- One half of a clamp that joins a drone's landing leg to a cross brace. The opposite half closes it from the other side.
- Datum: where the tubes' axes cross. Both axes lie in the parting plane.
- Leg tube: 25.4 mm, passing through. Brace tube: 19.05 mm, at 76° to the upper part of the leg, starting 18 mm from the datum.
- M4 screws run square to the parting plane, through both tubes: one at the datum, one 48 mm along the brace. Length under the head is 40 mm, including the nut.
- A hard landing pulls the brace with 250 N.
- Wet grass, stones, −10 to +40 °C.
- It must come off with hand tools.
- 400 a year.

A slanted tee round two tube sizes would be slow to mill. Parted through both axes, each half is an open trough that leaves a simple mould without side cores, and 400 a year of each keeps the tool in use. PA6-GF30 is stiff and tough enough for knocks.

The wall is 3 mm round both tubes. The trough covers 23.5 mm of leg each way and reaches 69.5 mm along the brace, as the bevels take 0.5 mm off each end. That leaves 21.5 mm beyond the second screw. The brace sleeves of both halves have about 204 mm² of section, so 250 N gives 1.2 MPa.

The inner face lies 0.3 mm back from the parting plane. The halves thus stay 0.6 mm apart, and the screws squeeze the tubes instead of closing on plastic.

Tapered bosses end in flat faces 16.5 mm out. Across both halves that is 33 mm, which leaves 7 mm of the screw for the nut. The sleeve ends are bevelled.

The model, in CadQuery:

```python
"""Tee mate."""

from math import cos, radians, sin
import cadquery as cq

LEG_D = 25.4
LEG_SPLAY = 14
BRACE_D = 19.05
TEE_WALL, TEE_HALF, TEE_REACH, TEE_BOLT, TEE_FACE, TEE_GAP = 3, 24, 70, 48, 16.5, 0.6


def sind(angle):
    return sin(radians(angle))


def cosd(angle):
    return cos(radians(angle))


INBOARD = cq.Vector(-cosd(LEG_SPLAY), 0, sind(LEG_SPLAY))  # in a leg's frame


def sleeve_form(d, start, end, wall):
    """A solid sleeve along z with bevelled ends."""
    return (
        cq.Workplane("XZ")
        .polyline([(0, start), (d / 2 - 1, start), (d / 2 + wall, start + 2), (d / 2 + wall, end - 2), (d / 2 - 1, end), (0, end)])
        .close()
        .revolve(360, (0, 0, 0), (0, 1, 0))
    )


def inboard(shape):
    """Turns a shape from along z to along the brace."""
    return shape.rotate((0, 0, 0), (0, 1, 0), LEG_SPLAY - 90)


half = sleeve_form(LEG_D, -TEE_HALF, TEE_HALF, TEE_WALL)
half = half.union(inboard(sleeve_form(BRACE_D, 0, TEE_REACH, TEE_WALL)))

# Bolt bosses and their holes
spots = [INBOARD * along for along in (0, TEE_BOLT)]
for spot in spots:
    half = half.union(cq.Workplane(obj=cq.Solid.makeCone(6.5, 5, TEE_FACE, spot, cq.Vector(0, -1, 0))))
for spot in spots:
    half = half.cut(cq.Workplane(obj=cq.Solid.makeCone(2.2, 2.4, TEE_FACE, spot, cq.Vector(0, -1, 0))))

# Tube bores
half = half.cut(cq.Workplane("XY").circle(LEG_D / 2).extrude(40, both=True))
half = half.cut(inboard(cq.Workplane("XY").circle(BRACE_D / 2).extrude(80)))

# Only the side beyond the gap stays
half = half.intersect(
    cq.Workplane("XZ", origin=(0, -TEE_GAP / 2, 0)).box(200, 100, 50, centered=(True, True, False))
)

result = half
```
